- Closes an opening in the side of a robot's hollow lower arm against weld spatter and dust. Each arm has two such openings.
- The opening is 90 × 220 mm with fully round ends. A flat milled pad, 130 × 260 mm and also round-ended, surrounds it.
- Six M6 threads, 12 mm deep, lie in the pad. From the opening's centre they are at (±55, ±55) and (0, ±120) mm, the second figure along its length.
- The folded forearm sweeps past 17 mm above the pad, so screw heads count too.
- No load beyond a knock or a leaning hand.
- Fitters take it off to reach screws inside the arm.
- 400 a year.

Nothing here asks for more than a flat plate that survives spatter and handling. Mild steel, 3 mm thick, does that without ribs. It is laser-cut, tumbled to take the sharpness off its edges and powder coated.

The outline follows the pad, 130 × 260 mm with round ends, so no edge overhangs to catch a sleeve or a cable. It overlaps the opening by 20 mm all round. The 6.6 mm holes run down the middle of that band, 10 mm from the opening and 10 mm from the edge.

No two neighbouring screws are more than 110 mm apart, close enough for a 3 mm plate to hold a bead of sealant shut.

With low button-head screws the whole stands little over 6 mm above the pad, well inside the forearm's 17 mm. The plate is symmetrical, so it fits either way round.

The model, in OpenSCAD:

```openscad
// Window cover.

$fn = 96;

CLEAR_6 = 6.6;

COVER_T = 3;
WINDOW = [90, 220];
WINDOW_RIM = 20;

function corners(x, y) = [[x, y], [-x, y], [-x, -y], [x, -y]];

WINDOW_SCREWS = [each corners(55, 55), [0, 120], [0, -120]];

module pierce(d, points) {
    difference() {
        children();
        for (p = points)
            translate(p)
                circle(d = d);
    }
}

// An upright slot, size over all
module slot(size) {
    hull()
        for (s = [-1, 1])
            translate([0, s * (size.y - size.x) / 2])
                circle(d = size.x, $fn = 240);
}

module cover() {
    linear_extrude(COVER_T)
        pierce(CLEAR_6, WINDOW_SCREWS)
            slot([WINDOW.x + 2 * WINDOW_RIM, WINDOW.y + 2 * WINDOW_RIM]);
}

cover();
```
